A crossed roller bearing of 106 outside diameter, with a split outer ring, sits in the underside of a flange and has to be held there against 2,000 N of downward thrust and 78 N m of tilt. The bearing stands 0.05 proud of the flange face, which offers a 127 recess and twelve M4 threads on a 115 circle. Counting down from the bearing's lower face, fixed windings begin at 4.8 and a turning rotor at 5, and a rotor hub of 94 diameter passes through the middle; 400 pieces a year.

The ring has to bend slightly over the 0.05 step to nip the bearing and must spring back, so I use 42CrMo4. It is turned, then drilled.

It is 4 thick, which leaves 0.8 to the windings and 1 to the rotor. Cap heads would strike the rotor, so the twelve screws are countersunk flush. Thrust and tilt together put 2,000 / 12 + 4 × 78 / (12 × 0.115) = 390 N on the worst screw, and about double that as the ring pries on its outer edge, still little for an M4.

The bore of 101 laps the bearing's outer ring by 2.5 all round and stays 3.5 clear of the turning hub. The outside, 126.8, drops into the recess with 0.2 of play.

The part in build123d (millimetres):

```python
"""Large outer clamp ring. Squeezes the bearing's split outer ring against the flange.
Origin: the middle of its lower face, 4 below the bearing's lower face; z points up, toward the bearing."""

from collections import namedtuple
from math import cos, radians, sin
from types import SimpleNamespace
from build123d import *

Bolts = namedtuple("Bolts", "circle count start m length")  # a bolt circle: diameter, screws, first angle, thread, screw length
Thread = namedtuple("Thread", "pitch clearance counterbore head_d head_h key")
METRIC = {
    2: Thread(0.4, 2.4, 4.4, 3.8, 2, 1.5),
    2.5: Thread(0.45, 2.9, 5, 4.5, 2.5, 2),
    3: Thread(0.5, 3.4, 6, 5.5, 3, 2.5),
    4: Thread(0.7, 4.5, 8, 7, 4, 3),
}
Sink = namedtuple("Sink", "d h key")
SINK = {3: Sink(6.72, 1.86, 2), 4: Sink(8.96, 2.48, 2.5)}  # heads of ISO 10642
SIZES = dict(
    name=("Large", "Small"),
    stand=((70, 0, 0), (-94, 0, 3)),  # where the middle of the hub's end lies
    facing=(-6.5, 6),
    pose=(0, 13),
    bore=(50, 35),
    # rear hub
    hub_d=(75, 58),
    hub_h=(29, 24),
    hub_end_d=(69, 55),
    hub_seal_h=(4.5, 4),
    hub_spigot_d=(61, 45),
    hub_bolts=(Bolts(68, 4, 45, 3, 10), Bolts(51.5, 4, 45, 3, 10)),
    # rear housing
    band_d=(170, 126),
    band_h=(18.5, 16),
    lug_pitch=(132, 100),  # a square
    lug_r=(8, 6.5),
    lug_hole=(6.6, 5.5),
    earth_x=(-49, -37.5),
    gutter_d=(128, 97),  # the leads' way under the end windings
    gutter_w=(16, 12),
    block_lift=(1.5, 0.5),
    # wall and flange
    wall_d=(163, 122),
    wall_h=(25.5, 19),
    rear_bolts=(Bolts(155, 6, 0, 4, 20), Bolts(116.5, 8, 22.5, 2.5, 16)),
    flange_d=(166, 125),
    flange_h=(9, 7.5),
    step_d=(None, 107),
    step_h=(0, 3.5),
    flange_bolts=(Bolts(155, 4, 36, 4, 12), Bolts(116, 3, 79, 3, 10)),
    spot_face_d=(14, None),
    # output
    collar_d=(124, 92),
    collar_h=(5, 6.5),
    ring_h=(9.5, 7.5),
    recess_d=(98, 75),  # H7 pilot for the next link
    recess_h=(3, 2.5),
    ring_bolts=(Bolts(111, 6, 0, 4, 10), Bolts(83.5, 6, 0, 3, 10)),
    load_bolts=(Bolts(116, 12, 15, 4, None), Bolts(86, 6, 30, 3, None)),  # threads for the next link
    ring_dowel_angle=(30, 15),
    pin_d=(4, 3),  # H7 holes that clock the links on both sides
    load_pin_angle=(90, 105),
    # crossed roller bearings RA9008 and RA7008, lip seals G55x63x5 and G40x47x4
    bearing_id=(90, 70),
    bearing_od=(106, 86),
    outer_bolts=(Bolts(115, 12, 0, 4, 8), Bolts(93.5, 12, 0, 3, 8)),
    clamp_d=(127, 103),
    sleeve_d=(55, 40),
    seal_d=(63, 47),
    seal_h=(5, 4),
    # shaft and rotor
    tail_d=(68, 52),
    rotor_bolts=(Bolts(79, 12, 0, 4, 16), Bolts(61, 12, 0, 3, 12)),
    rotor_d=(115, 85),
    magnet_t=(3, 2.5),
    yoke_t=(4.5, 3.5),
    web_t=(9.5, 8),
    track_d=(82, 62),
    # stator
    stator_d=(146, 110),
    sheets=(44, 32),  # the stack is gauged under the press, to a sheet
    tooth_w=(7.5, 5.4),
    shoe_t=(1.6, 1.3),
    slot_depth=(9, 7.4),
    slot_mouth=(2.2, 2),
    wire=(0.71, 0.53),
    wire_od=(0.79, 0.6),  # over the enamel
    layers=((10, 10, 10, 6), (11, 11, 11, 6)),  # turns; the last lies at the slot's back, which leaves the needle a lane of 2.4 and 1.9
    # ratings
    rated_nm=(5, 1.8),
    peak_nm=(15, 5.4),
    top_speed=(1440, 2880),
    axial_n=(2000, 1000),
    radial_n=(1700, 820),
    tilt_nm=(42, 28),
)
EDGE = 0.3
ROOT = 0.4
PILOT = 0.1
RUNNING_GAP = 0.5  # between turning and fixed metal
SLEEVE_SEAT_H = 12
GUIDE_STEP = 0.3
SEAL_SINK = 1
STOCK = 1.5
CAST_R = 3
FLOOR_T = 4
HUB_PAD_H = 0.5
BOSS_H = 3.5
WALL_SINK = 2  # the wall's foot in the rear housing
PAD_PROUD = 1.5  # the connector pad, off the wall
SHOULDER = 1.5
NOSE_H = 2  # the output ring's pilot on the shaft
LABYRINTH_H = 1
CORD_STRETCH = 0.4
BEARING_W = 8
BEARING_LAND = 2
CLAMP_T = BEARING_W / 2
JOURNAL_PLAY = 0.02  # the preloaded bearing takes no tight fit: the journal is ground so much under its bore, to IT5
REAR_DOWEL_ANGLE, FLANGE_DOWEL_ANGLE, ROTOR_DOWEL_ANGLE, BASE_PIN_ANGLE = 30, 160, 15, 90
SLOTS = 24
AIR_GAP = 0.6
SHEET_T = 0.5
TOOTH_ANGLE = 360 / SLOTS
KEY_ANGLE = 90 + TOOTH_ANGLE / 2  # behind a tooth
CAGE_KEY_W = 2
LINER_T = 0.25
LINER_PROUD = 0.4
CHEEK_T = 1
FENCE_T = 1
FENCE_PROUD = 0.2
WINDING_GAP = 0.8  # over the upper insulator
PHASES = [(8, 7, 13, 14, 19, 20, 1, 2), (9, 10, 15, 16, 21, 22, 3, 4), (11, 12, 17, 18, 23, 0, 5, 6)]  # teeth, from lead to star point
SENSED_TEETH = [min(teeth[:2]) for teeth in PHASES]  # a thermistor lies between the first two coils of each phase
SPLICE_T = 1.4
THERMISTOR_D = 1.6
THERMISTOR_IN = 2
CARRIER_T = 2.5
SENSOR_H, SENSOR_GAP = 3.5, 0.8  # the read head bears 0.3 more or less gap
HEAD_ANGLE = 0
BOARD_HOLES = [(-16, -1), (16, -1)]  # the read head has the same
BOSS_M = 2.5
PLUG_H = 4
PLUG_GRIP = 6
PLUG_POLES = [2.5 * k for k in (2, 1, 0, -1, -2)]
LEAD_D = 1.4


def frame(column):
    """One frame size: its column of the table, and what follows from it. Levels (z_...) count from the hub's end."""
    f = SimpleNamespace(**{key: pair[column] for key, pair in SIZES.items()})
    f.z_floor = f.hub_h + FLOOR_T
    f.z_boss = f.z_floor + BOSS_H
    f.z_block = f.hub_h + f.block_lift
    f.z_wall = f.hub_h + f.band_h - WALL_SINK
    f.z_flange = f.hub_h + f.band_h + f.wall_h
    f.z_deck = f.z_flange + f.flange_h + f.step_h
    f.z_collar = f.z_deck - LABYRINTH_H + RUNNING_GAP
    f.z_ring = f.z_deck + f.collar_h
    f.z_top = f.z_ring + f.ring_h
    f.z_bearing = f.z_deck - LABYRINTH_H - SHOULDER - BEARING_W
    f.z_clamp = f.z_bearing - CLAMP_T
    f.stack_h = f.sheets * SHEET_T
    f.coil_build = len(f.layers) * f.wire_od
    f.end_turn_h = CHEEK_T + f.coil_build + FENCE_PROUD
    f.z_stack_top = f.z_clamp - WINDING_GAP - f.end_turn_h
    f.z_stack = f.z_stack_top - f.stack_h
    f.z_disc = f.z_boss + SENSOR_H + SENSOR_GAP
    f.z_tail = f.z_disc + METRIC[BOSS_M].head_h + CARRIER_T
    f.hub_top = f.z_floor
    f.z_sleeve = f.hub_top - SLEEVE_SEAT_H
    f.z_seal = f.z_ring + NOSE_H - SEAL_SINK - f.seal_h
    f.z_plug = f.z_floor + HUB_PAD_H + PLUG_H / 2
    f.sleeve_l = f.z_ring + NOSE_H + RUNNING_GAP - f.z_sleeve
    f.track_from = f.z_seal - f.z_sleeve - 1
    f.guide_d = f.sleeve_d + 2 * GUIDE_STEP
    f.shaft_bore = f.sleeve_d + 2 * RUNNING_GAP
    f.nose_d = f.seal_d + 8
    f.tail_end_d = f.tail_d - 1
    f.journal_d = f.bearing_id - JOURNAL_PLAY
    f.inner_land_d = f.bearing_id + 2 * BEARING_LAND
    f.outer_land_d = f.bearing_od - 2 * BEARING_LAND - 1
    f.jack_bolts = f.flange_bolts._replace(count=2, start=0)
    f.carrier_bolts = Bolts((f.tail_end_d + f.shaft_bore) / 2, 4, 45, BOSS_M, 6)
    f.spigot_d = f.stator_d - 2 * SHOULDER
    f.spigot_h = f.z_flange - f.z_clamp
    f.cord_groove_d = f.spigot_d + CORD_STRETCH
    f.room_d = f.stator_d + 1
    f.hub_pad_d = f.hub_bolts.circle + 8
    f.plug_y = f.hub_pad_d / 2 + 2
    f.pad_y = f.wall_d / 2 + PAD_PROUD
    f.band_reach = f.pad_y - f.room_d / 2 + STOCK + CAST_R + 1  # from the connector pad to the open floor
    f.yoke_d = f.rotor_d - 2 * f.magnet_t
    f.cage_key_r = (f.yoke_d + CAGE_KEY_W + PILOT) / 2
    f.stator_bore = f.rotor_d + 2 * AIR_GAP
    f.shoe_r = f.stator_bore / 2 + f.shoe_t
    f.back_r = f.shoe_r + f.slot_depth
    f.coil_r = (f.shoe_r + f.back_r) / 2
    f.coil_l = f.slot_depth - 2 * LINER_T
    f.coil_w = f.tooth_w + 2 * LINER_T + 2 * f.coil_build
    f.liner_l = f.stack_h + 2 * LINER_PROUD
    f.liner_lip = (f.shoe_r * sin(radians(TOOTH_ANGLE / 2)) - f.slot_mouth / 2) / cos(radians(TOOTH_ANGLE / 2)) - f.tooth_w / 2
    f.insulator_r = f.back_r / cos(radians(TOOTH_ANGLE / 2)) + FENCE_T
    f.crossover_r = f.insulator_r + SPLICE_T / 2
    f.z_crossover = f.z_stack - CHEEK_T - f.coil_build / 2
    bead = f.shoe_r + THERMISTOR_IN, f.coil_w / 2 - f.wire_od + THERMISTOR_D / 2
    f.thermistors = [turned(bead, tooth_angle(tooth)) for tooth in SENSED_TEETH]
    f.rim_r = (f.gutter_d + f.gutter_w) / 2
    f.span_r, f.z_span = f.back_r - 4, f.z_stack - f.end_turn_h - LEAD_D / 2 - 0.2  # the stator's leads, on their way under the rotor
    starts = [f.thermistors[0], *(polar(2 * f.span_r, tooth_angle(teeth[0])) for teeth in PHASES), f.thermistors[-1]]
    f.spans = [(Vector(*start, f.z_span), Vector(-PLUG_GRIP - 8, f.plug_y + pole, f.z_span)) for start, pole in zip(starts, PLUG_POLES)]
    f.earth_at = (f.earth_x, 0)
    f.board_bosses = [(x, y - f.track_d / 2) for x, y in BOARD_HOLES]
    f.head_bosses = [turned(boss, HEAD_ANGLE + 90) for boss in f.board_bosses]
    f.bosses = [f.earth_at, *f.board_bosses, *f.head_bosses]
    f.lugs = [(x * f.lug_pitch / 2, y * f.lug_pitch / 2) for x, y in ((1, 1), (-1, 1), (-1, -1), (1, -1))]
    f.rear_dowel = polar(f.rear_bolts.circle, REAR_DOWEL_ANGLE)
    f.flange_dowel = polar(f.flange_bolts.circle, FLANGE_DOWEL_ANGLE)
    f.rotor_dowel = polar(f.rotor_bolts.circle, ROTOR_DOWEL_ANGLE)
    f.ring_dowel = polar(f.ring_bolts.circle, f.ring_dowel_angle)
    f.base_pin = polar(f.rear_bolts.circle, BASE_PIN_ANGLE)
    f.load_pin = polar(f.load_bolts.circle, f.load_pin_angle)
    f.key_at = polar(f.stator_d, KEY_ANGLE)
    # the levels on which the screws' heads bear
    f.z_rear_seat = f.hub_h + METRIC[f.rear_bolts.m].head_h + 0.2
    f.z_flange_seat = f.z_flange + f.flange_h - METRIC[f.flange_bolts.m].head_h
    f.z_ring_seat = f.z_top - METRIC[f.ring_bolts.m].head_h - 0.3
    # tapped depths
    f.hub_thread = thread_depth(f.hub_bolts.m, f.hub_bolts.length - FLOOR_T - HUB_PAD_H)
    f.rear_thread = thread_depth(f.rear_bolts.m, f.rear_bolts.length - (f.z_wall - f.z_rear_seat))
    f.flange_thread = thread_depth(f.flange_bolts.m, f.flange_bolts.length - (f.z_flange_seat - f.z_flange))
    f.clamp_thread = thread_depth(f.outer_bolts.m, f.outer_bolts.length - CLAMP_T)
    f.rotor_thread = thread_depth(f.rotor_bolts.m, f.rotor_bolts.length - f.web_t)
    f.carrier_thread = thread_depth(BOSS_M, f.carrier_bolts.length - CARRIER_T)
    f.place = Location(f.stand, (0, 0, f.facing))
    return f


def polar(diameter, angle):
    return diameter / 2 * cos(radians(angle)), diameter / 2 * sin(radians(angle))


def turned(at, angle):
    at = Vector(at).rotate(Axis.Z, angle)
    return at.X, at.Y


def tooth_angle(tooth):
    return (tooth + 0.5) * TOOTH_ANGLE


def spots(bolts):
    return [polar(bolts.circle, bolts.start + k * 360 / bolts.count) for k in range(bolts.count)]


def thread_depth(m, engaged):
    """A blind thread runs on past the screw's tip."""
    return round(engaged + 1.7 * METRIC[m].pitch, 1)


def edges_of(profile):
    """Each corner of a turned profile (counter-clockwise) as radius, z and chamfer; an inside corner has no chamfer."""
    for before, (d, z, *size), after in zip(profile[-1:] + profile, profile, profile[1:] + profile[:1]):
        outside = (d - before[0]) * (after[1] - z) > (z - before[1]) * (after[0] - d)
        yield d / 2, z, (size[0] if size else EDGE) if outside else None


def half_section(profile):
    """The half section of a turned piece from (diameter, z, chamfer) corners: edges broken, inside corners rounded."""
    with BuildSketch(Plane.XZ) as sketch:
        Polygon(*[(d / 2, z) for d, z, *_ in profile], align=None)
        for r, z, size in edges_of(profile):
            corner = sketch.vertices().sort_by_distance((r, z, 0))[0]
            if size is None:
                fillet(corner, ROOT)
            elif size:
                chamfer(corner, size)
    return sketch.sketch


def from_below(z, points):
    return [Location((x, y, z), (180, 0, 0)) for x, y in points]


def bored(d, depth):
    """The room of a plain blind hole, down from its mouth."""
    return Solid.make_cylinder(d / 2, depth, Plane.XY.offset(-depth))


def countersunk(m, through):
    return bored(METRIC[m].clearance, through) + Solid.make_cone(m / 2, SINK[m].d / 2, SINK[m].h, Plane.XY.offset(-SINK[m].h))


LARGE, SMALL = FRAMES = frame(0), frame(1)


def outer_clamp_profile(f):
    outside = f.clamp_d - 2 * PILOT
    return [(f.outer_land_d, 0), (outside, 0), (outside, CLAMP_T), (f.outer_land_d, CLAMP_T)]


L = LARGE
f = L

with BuildPart() as clamp:
    revolve(half_section(outer_clamp_profile(f)), Axis.Z)
    with Locations(from_below(0, spots(f.outer_bolts))):
        add(countersunk(f.outer_bolts.m, CLAMP_T), mode=Mode.SUBTRACT)

result = clamp.part
```
